- Carries the switches that staff reach through a hatch in the back of a patrol robot. It must stay in place, wired, when the rear cover is taken off backward.
- Datum: robot axis; heights from the floor; distances are behind the axis.
- Stands on a steel plate, top at height 110, with M4 threads 72 mm either side of centre at 192 and 204 behind. The battery tray ends at 184.
- Cover: 4 mm thick, outside radius 293 about a line 8 mm ahead of the axis. Above height 246 it curves inward at a radius of 140 mm, by 3.5 mm at the top of the opening. Opening 170 × 94 mm, centred at height 230.
- Five 22 mm panel units. Four have locating lugs to IEC 60947-5-1. Two have 38 mm knobs standing 20 mm proud.
- The hatch's two 6 × 3 mm magnets face forward at 268 behind, 64 mm either side, height 230.
- A charging socket passes below on the centre line, at height 152.
- Hand force 50 N on a knob. 100 a year.

Panel, frame and legs have to join a flat plate to a curved opening. Bent sheet would take several pieces; nylon powder printing makes it as one, with no tool for 100 a year.

- **Panel:** 6 mm thick, its face at 250 mm. The knobs end at 270 and stay under the hatch.
- **Holes:** five of 22.3 mm. Four have a 3.2 mm square notch, so the panel takes the turning force rather than the nut.
- **Frame:** a 2 mm flange follows the cover 0.5 mm behind it and reaches 8 mm past the opening. It closes the view but hooks onto nothing, so the cover pulls straight off.
- **Legs:** 8 × 30 mm, one each side of the socket. 50 N at 110 mm above the plate gives 5,500 N mm, of which the leg nearer the knob takes 100/144: 3,820 / 1,200 mm³ = 3.2 MPa. Feet 10 mm thick take two M4 × 16 screws each, which reach 6 mm into the plate. Both screws lie ahead of the leg, so a push on the knob bends the foot: 3,820 / 292 mm³ = 13 MPa at the first screw hole. In feet 6 mm thick it would be 3,820 / 105 mm³ = 36 MPa, too near the 48 MPa or so at which printed nylon 12 breaks.
- **Hatch:** two 12 mm posts hold the opposing magnets at 268 mm. A recess 16 mm wide at the top lets a fingernail in.

The model, in CadQuery:

```python
"""Service box. It stays on the base plate with its wiring when the rear skirt, the robot's rear cover, comes off.

The origin is on the floor at the robot's axis; y runs forward, so distances behind the axis are negative."""

import math
import cadquery as cq

WALL = 4
SKIRT_R, SKIRT_LOW, SKIRT_KNEE, KNEE_R, SKIRT_LEAN, WAIST_Z = 293, 68, 278, 140, 26, 450
SKIRT_SHIFT = 8  # the cover is round about a line this far ahead of the robot's axis
HATCH_Z, HATCH, HATCH_R, HATCH_MAGNET = 230, (170, 94), 14, (64, -268)
SERVICE_FLOOR, SERVICE_T, SERVICE_GAP, NAIL_ROOM = -250, 6, 0.5, (16, 13, 4)
SERVICE_AT = {"Main switch": (-28, -10), "Brake release": (28, -10), "Fuse holder": (-62, 24), "Branch fuse": (0, 22), "Service port": (62, 24)}
KEYED, KEY_NOTCH = ("Main switch", "Brake release", "Fuse holder", "Branch fuse"), 24.1  # what is turned has a lug; hole and square notch together, IEC 60947-5-1
LEG_X, LEG, LEG_FOOT, LEG_SCREWS = 72, (8, 30), (22, 58, 10), (40, 52)  # the service box stands on the base plate; a push on a knob bends its feet
STOP_HOLE = 22.3
STOP_KEY = 3.2
CASTER_H = 100
PLATE_T = 10
PLATE_TOP = CASTER_H + PLATE_T
CLEARANCE = {3: 3.4, 4: 4.5, 5: 5.5, 6: 6.6, 8: 9}
REACH = 400


def skirt_skin(wall):
    lean = math.radians(SKIRT_LEAN)
    r, knee, low, top = SKIRT_R - wall, SKIRT_KNEE - wall * math.tan(lean / 2), SKIRT_LOW - 30, WAIST_Z + 30
    bend = (KNEE_R - wall) * math.tan(lean / 2)  # from the knee's corner to where its arc starts
    return (
        cq.Workplane("YZ", origin=(0, SKIRT_SHIFT, 0))
        .moveTo(r, low)
        .lineTo(r, knee - bend)
        .tangentArcPoint((r - bend * math.sin(lean), knee + bend * math.cos(lean)), relative=False)
        .lineTo(r - (top - knee) * math.tan(lean), top)
        .lineTo(0, top)
        .lineTo(0, low)
        .close()
        .revolve(360, (0, 0, 0), (0, 1, 0))
    )


def behind(y=0):
    """Seen from behind: x, z."""
    return cq.Workplane("XZ", origin=(0, y, 0))


def layer(outer, inner, bounds):
    """What lies between two depths under the skirt's skin, inside a prism."""
    return skirt_skin(outer).intersect(bounds).cut(skirt_skin(inner))


def oblong(size, at, r=0, grow=0, y=0):
    """A prism that runs backward from y."""
    prism = behind(y).center(*at).rect(size[0] + 2 * grow, size[1] + 2 * grow).extrude(REACH)
    return prism.edges("|Y").fillet(r + grow) if r else prism


def hatch_edge(grow=0, y=0):
    return oblong(HATCH, (0, HATCH_Z), HATCH_R, grow, y)


def hatch_magnets():
    return [(side * HATCH_MAGNET[0], HATCH_Z) for side in (1, -1)]


def service_places():
    return {name: (x, HATCH_Z + z) for name, (x, z) in SERVICE_AT.items()}


def leg_screws():
    return [(side * LEG_X, SERVICE_FLOOR + SERVICE_T + y) for side in (1, -1) for y in LEG_SCREWS]


face, back = WALL + SERVICE_GAP, SERVICE_FLOOR + SERVICE_T
nail_z = HATCH_Z + (HATCH[1] - NAIL_ROOM[1]) / 2 + 2

box = skirt_skin(face + 1).intersect(hatch_edge(-5, back))
box = box.union(layer(face, face + 2, hatch_edge(8)))
box = box.union(layer(face + 1, WALL + NAIL_ROOM[2] + 2, oblong(NAIL_ROOM[:2], (0, nail_z), grow=2)))

leg = (
    cq.Workplane("YZ")
    .polyline([
        (back - 1, PLATE_TOP + 1),
        (back + LEG[1], PLATE_TOP + 1),
        (back + LEG[1], HATCH_Z - HATCH[1] / 2),
        (back + 2, HATCH_Z),
        (back - 1, HATCH_Z),
    ])
    .close()
    .extrude(LEG[0] / 2, both=True)
)
foot = cq.Workplane("XY", origin=(0, back + LEG_FOOT[1] / 2 - 1, PLATE_TOP)).box(*LEG_FOOT, centered=(True, True, False))
leg = leg.union(foot)
for side in (1, -1):
    box = box.union(leg.translate((side * LEG_X, 0, 0)))

box = box.cut(hatch_edge(-7, SERVICE_FLOOR))
box = box.cut(layer(0, WALL + NAIL_ROOM[2], oblong(NAIL_ROOM[:2], (0, nail_z))))  # a nail hooks behind the hatch here

magnets = behind(HATCH_MAGNET[1]).pushPoints(hatch_magnets())
box = box.union(magnets.circle(6).extrude(-(SERVICE_FLOOR - HATCH_MAGNET[1] + 1)))
box = box.cut(magnets.circle(3.05).extrude(-3))

places = service_places()
box = box.cut(behind(SERVICE_FLOOR).pushPoints(list(places.values())).circle(STOP_HOLE / 2).extrude(1.5 * SERVICE_T, both=True))
notch = KEY_NOTCH - STOP_HOLE / 2
box = box.cut(
    behind(SERVICE_FLOOR)
    .pushPoints([(places[name][0], places[name][1] + notch / 2) for name in KEYED])
    .rect(STOP_KEY, notch)
    .extrude(1.5 * SERVICE_T, both=True)
)
box = box.cut(
    cq.Workplane("XY", origin=(0, 0, PLATE_TOP))
    .pushPoints(leg_screws())
    .circle(CLEARANCE[4] / 2)
    .extrude(LEG_FOOT[2])
)

result = box
```
